We need the screw that does the pushing in a small three-jaw puller. A 12 mm spanner turns it, and its point presses on the end of a shaft.

All positions are from the middle of the hub it runs in:

- The hub is 15 mm tall with an M10 × 1.5 thread. The thread starts 3 mm on the head's side of the middle and runs to the point-side face, where a countersink takes the last 0.5 mm.
- On the head's side there is a 10.5 mm relief and, at the face, a 90 degree seat 12 mm across. The head must stop in this seat.
- The claws lie up to 71.2 mm away on the point's side.

The shaft has a 60 degree centre hole, up to 6.7 mm across its mouth. With the head seated, the point must still push the shaft clear of the claws. Allow at least 50 mm of travel with the hub's thread fully engaged.

The load is 10 kN of compression with 16 N m of torque, in oily hands and damp toolboxes. Quantity: 50,000 a year.

Length follows from the last millimetres of the pull. A 60 degree point with a 0.8 mm flat sinks 5.1 mm into the largest centre hole, so it must reach at least 76.3 mm from the hub's middle. At 104 mm overall it reaches 77.8 mm.

I cold head the screw from 42CrMo4 wire, roll the thread, turn the nose and point, then harden, temper and blacken it. The neck stays at the rolling blank's diameter, 9.03 mm. The thread is 66 mm long and gives 55.3 mm of travel.

The nose is 7 mm across: wider than the centre hole's mouth, yet thin enough to pass through the hub's thread. It carries 10,000 / 38.5 = 260 MPa.

The hexagon is 12 mm across flats and 18 mm tall. Below it a 90 degree cone matches the hub's seat and makes a definite stop. The thread begins 3.8 mm past the seat's 12 mm circle, inside the hub's relief, so its run-out never jams.

CAD program (CadQuery, mm):

```python
"""Forcing screw.

Z runs from the end of the head toward the point.
With the head seated, the hub's middle is at Z = 26.2.
"""

from math import cos, radians, tan
import cadquery as cq

THREAD_D, PITCH = 10, 1.5  # ISO metric M10
NECK_D = THREAD_D - 0.65 * PITCH  # the blank that the thread is rolled on
HEAD_AF, HEAD_D, HEAD_H, HEAD_CHAMFER = 12, 13.4, 18, 1  # takes a 12 mm spanner
NECK_Z = HEAD_H + (HEAD_D - NECK_D) / 2  # the head's shoulder is a 90 degree cone
THREAD_Z, NOSE_Z, SCREW_L = 22.5, 90, 104
NOSE_D, TIP_D = 7, 0.8
POINT_ANGLE = 60  # fits a DIN 332 centre hole
POINT_L = (NOSE_D - TIP_D) / 2 / tan(radians(POINT_ANGLE / 2))

screw = (
    cq.Workplane("XZ")
    .polyline([
        (0, 0), (HEAD_D / 2 - HEAD_CHAMFER, 0), (HEAD_D / 2, HEAD_CHAMFER), (HEAD_D / 2, HEAD_H),
        (NECK_D / 2, NECK_Z), (NECK_D / 2, THREAD_Z), (THREAD_D / 2, THREAD_Z),
        (THREAD_D / 2, NOSE_Z - PITCH), (NOSE_D / 2, NOSE_Z), (NOSE_D / 2, SCREW_L - POINT_L),
        (TIP_D / 2, SCREW_L), (0, SCREW_L),
    ])
    .close()
    .revolve(360, (0, 0, 0), (0, 1, 0))
)
hexagon = cq.Workplane("XY").polygon(6, HEAD_AF / cos(radians(30))).extrude(SCREW_L)

result = screw.intersect(hexagon)
```
